- First gear of a toy's drive, on the shaft of a small motor; it must not slip. Two per toy, 60,000 a year.
- Distances are from the motor's front face, along its shaft.
- Shaft: 1.5 mm, knurled, ends at 4.4 mm. A 5 mm boss round it ends at 1.2 mm.
- Crown gear: 27 teeth, module 0.5, pressure angle 20 degrees, to be driven at 3 to 1. Its axis crosses the shaft's at a right angle, at 8.9 mm. Its teeth lie between 1.5 and 2.4 mm, 1.2 mm high, on a face 3.05 mm beside the shaft's axis. Its 6 mm hub reaches back to 5.9 mm.
- Up to 8,600 rpm; 2.5 mN m if the motor stalls. Lightly greased, indoors.

A ratio of 3 to 1 against 27 teeth asks for nine. Teeth this small, in such numbers and running fast, suit moulded acetal, which slides well.

The tip radius is 2.9 mm, 0.15 mm clear of the crown's face, and the root radius 1.7 mm. I shift the profile outward by 0.35 module, because nine standard teeth would be thin at the foot. At stall a tooth carries 2.5 / 2.25 = 1.1 N over the crown's 0.9 mm of face. With the root 0.70 mm thick and the load at the tip, that is 6 x 1.1 x 1.2 / (0.9 x 0.70²) = 18 MPa, well below acetal's yield.

The bore is 1.48 mm, 0.02 mm tight on the shaft, and the knurl carries the torque. It is blind and 3 mm deep, so the shaft's end sets the position: the pinion runs from 1.4 to 5.3 mm, clear of both boss and hub. A chamfer leads the shaft in.

The model, in FreeCAD:

```python
"""Motor pinion."""

import FreeCAD as App
import Part
from FreeCAD import Vector
from math import acos, cos, degrees, pi, radians, sin, tan

LEAD_IN = 0.3
MOTOR_SHAFT_D = 1.5
MODULE, PRESSURE_ANGLE, SHIFT, BACKLASH = 0.5, 20, 0.35, 0.05
PINION_TEETH, WHEEL_TEETH = 9, 27  # the same in all four stages of the drive: this crown stage, then three spur stages
PINION_TIP_R, WHEEL_TIP_R, TIP_CLEAR = 2.9, 7.15, 0.15  # long teeth, shared with the spur stages: the wheel's radii are theirs, and so are the contact ratios, 1.34, and 1.15 with all play taken up
CENTRES = MODULE * (PINION_TEETH + WHEEL_TEETH) / 2
PINION_ROOT_R = CENTRES - WHEEL_TIP_R - TIP_CLEAR
MOTOR_PINION_L, MOTOR_PINION_GRIP, MOTOR_PINION_PRESS = 3.9, 3, 0.02


def mouth(part):
    """The edge of the hole in a piece's lowest face."""
    return [e for e in part.Edges if len(e.Vertexes) == 1 and abs(e.CenterOfMass.z) < 1e-4]


def polar(r, angle):
    return Vector(r * cos(radians(angle)), r * sin(radians(angle)), 0)


def teeth():
    """The involute outline of the pinion, with a tooth on +x."""
    angle = radians(PRESSURE_ANGLE)
    base_r = MODULE * PINION_TEETH / 2 * cos(angle)
    involute = lambda a: tan(a) - a
    half = lambda r: degrees((pi / 2 + 2 * SHIFT * tan(angle) - BACKLASH / MODULE) / PINION_TEETH + involute(angle) - involute(acos(min(1, base_r / r))))
    radii, foot = (base_r, (base_r + PINION_TIP_R) / 2, PINION_TIP_R), half(base_r)
    outline = []
    for k in range(PINION_TEETH):
        middle, after = 360 * k / PINION_TEETH, 360 * (k + 1) / PINION_TEETH
        rising = [polar(r, middle - half(r)) for r in radii]
        falling = [polar(r, middle + half(r)) for r in reversed(radii)]
        outline += [
            Part.LineSegment(polar(PINION_ROOT_R, middle - foot), rising[0]).toShape(),
            Part.Arc(*rising).toShape(),
            Part.Arc(rising[-1], polar(PINION_TIP_R, middle), falling[0]).toShape(),
            Part.Arc(*falling).toShape(),
            Part.LineSegment(falling[-1], polar(PINION_ROOT_R, middle + foot)).toShape(),
            Part.Arc(polar(PINION_ROOT_R, middle + foot), polar(PINION_ROOT_R, (middle + after) / 2), polar(PINION_ROOT_R, after - foot)).toShape(),
        ]
    return Part.Face(Part.Wire(outline))


def make_motor_pinion():
    """It is pressed on until the shaft's end meets the floor of its bore; the shaft's knurl carries the torque.
    Its open end lies on z = 0, 1.4 mm from the motor's front face; z points away from the motor."""
    pinion = teeth().extrude(Vector(0, 0, MOTOR_PINION_L))
    pinion = pinion.cut(Part.makeCylinder((MOTOR_SHAFT_D - MOTOR_PINION_PRESS) / 2, MOTOR_PINION_GRIP))
    return pinion.makeChamfer(LEAD_IN, mouth(pinion))


result = make_motor_pinion()
Part.show(result)
```
